Three photodiode amplifiers on a circuit board work with currents of a few nanoamperes and need screening from the rest of the board. Take the centre of their area as the datum, with x along it and y across. Seen from above the cover, with +y pointing up, +x points to the left.
- Area to cover: 50 x 19 mm.
- The leads of three photodiodes come in from the +y side at x = -12.5, 9.5 and 18 mm. Each set is 4.5 mm wide and reaches 3 mm above the board.
- The photodiodes' earthed metal cases, 5.5 mm in diameter, begin at y = 11 mm.
- A plastic tray lies 5.5 mm above the board. Its posts, 4.8 mm in diameter, stand at x = ±30.5, y = 4 mm.
- It must connect to the board's ground on all four sides.
- Yearly need: 20,000.

The cover has to be soldered to ground, so it is thin steel, 0.2 mm, with a tin coat. A cross is blanked from strip and its four skirts are folded down; no drawing tool is needed. The skirts stop 1 mm short of each corner, which leaves the bends free.

It measures 53 x 21.6 mm and is 5.2 mm high, so it clears the tray by 0.3 mm and the posts by 1.6 mm. Its long side ends at y = 10.8 mm, just short of the photodiodes.

Three doors in that side, 5.2 mm wide and 3.4 mm high, pass the leads with about 0.35 mm to spare. The photodiodes' earthed cases stand right in front and cover most of each opening.

The part in CadQuery (millimetres):

```python
"""Shield. A tinplate lid with four skirts, drawn upside down: its top lies on z = 0 and its skirts meet the board at z = 5.2. x and y are the brief's."""

import cadquery as cq

DIODES = {1550: -12.5, 1490: 9.5, 1310: 18}
SHIELD = (53, 21.6)
SHIELD_H = 5.2
SHIELD_T = 0.2
SHIELD_R = 0.3
SHIELD_NOTCH = 1
SHIELD_DOOR = (5.2, 3.4)
ONWARD = (True, True, False)


def channel(across, along):
    """A lid with two skirts, which stand across x."""
    length = along - 2 * SHIELD_NOTCH
    inside = (
        cq.Workplane("XY", origin=(0, 0, SHIELD_T))
        .box(across - 2 * SHIELD_T, length, SHIELD_H - SHIELD_T, centered=ONWARD)
        .faces("<Z").edges("|Y").fillet(SHIELD_R)
    )
    return (
        cq.Workplane("XY")
        .box(across, length, SHIELD_H, centered=ONWARD)
        .faces("<Z").edges("|Y").fillet(SHIELD_R + SHIELD_T)
        .cut(inside)
    )


doors = (
    cq.Workplane("XY", origin=(0, 0, SHIELD_H - SHIELD_DOOR[1]))
    .pushPoints([(x, SHIELD[1] / 2) for x in DIODES.values()])
    .box(SHIELD_DOOR[0], 1, SHIELD_DOOR[1], centered=ONWARD)
)

shield = (
    channel(*SHIELD)
    .union(channel(*SHIELD[::-1]).rotate((0, 0, 0), (0, 0, 1), 90))
    .cut(doors)
)

result = shield
```
